A sensor's sunshade on a satellite must not charge up, so an earthing strap ends at a small lug on the side of the shade's neck. The neck is an aluminium cylinder of 200 mm outside diameter and 190 mm height, painted white outside. Two M4 threads, 7 mm deep, enter it radially, one above the other, 160 and 180 mm from its foot; above 190 mm the shade flares out. The lug has to conduct to the neck for years in vacuum. Only static charge flows, and there is no load beyond the strap's own weight at launch. Four a year.

All this part needs is bare metal against the neck and the strap. It is a plate of aluminium 6061-T6, the neck's own kind of metal, so the joint has no galvanic couple. It is cut by laser, deburred and painted, with both contact faces masked. The neck's own paint would insulate the joint, so the neck must be masked too where the lug lies, over 34 by 12 mm.

The plate is 34 by 12 mm and 3 mm thick, with two 4.5 mm holes 20 mm apart. It stands upright along the neck and ends 3 mm below the flare. Kept narrow, a flat plate sits well enough on the round neck: at its long edges it stands off by 6²/200 = 0.18 mm, and it bears along the line through both screws, right where they press. An M4x8 screw then has 5 mm of thread in the 7 mm hole, or 4 mm where the strap's end, about 1 mm thick, lies under its head. That is enough for a strap's weight.

CAD program (FreeCAD, mm):

```python
"""Shade lug. x runs down the neck from 170 mm above its foot, and z = 0 lies on the neck."""

import FreeCAD as App
import Part
from FreeCAD import Vector

CLEAR = {3: 3.4, 4: 4.5, 5: 5.5, 6: 6.6, 8: 9, 12: 13.5}

SHADE_LUG = (34, 12, 3)
LUG_SCREWS = ((-10, 0), (10, 0))

length, width, thick = SHADE_LUG
radius = 2

part = Part.makeBox(length, width, thick, Vector(-length / 2, -width / 2, 0))
corners = [e for e in part.Edges if e.BoundBox.ZLength > thick / 2]
part = part.makeFillet(radius, corners)

holes = [Part.makeCylinder(CLEAR[4] / 2, thick + 2, Vector(x, y, -1)) for x, y in LUG_SCREWS]

result = part.cut(holes)
Part.show(result)
```
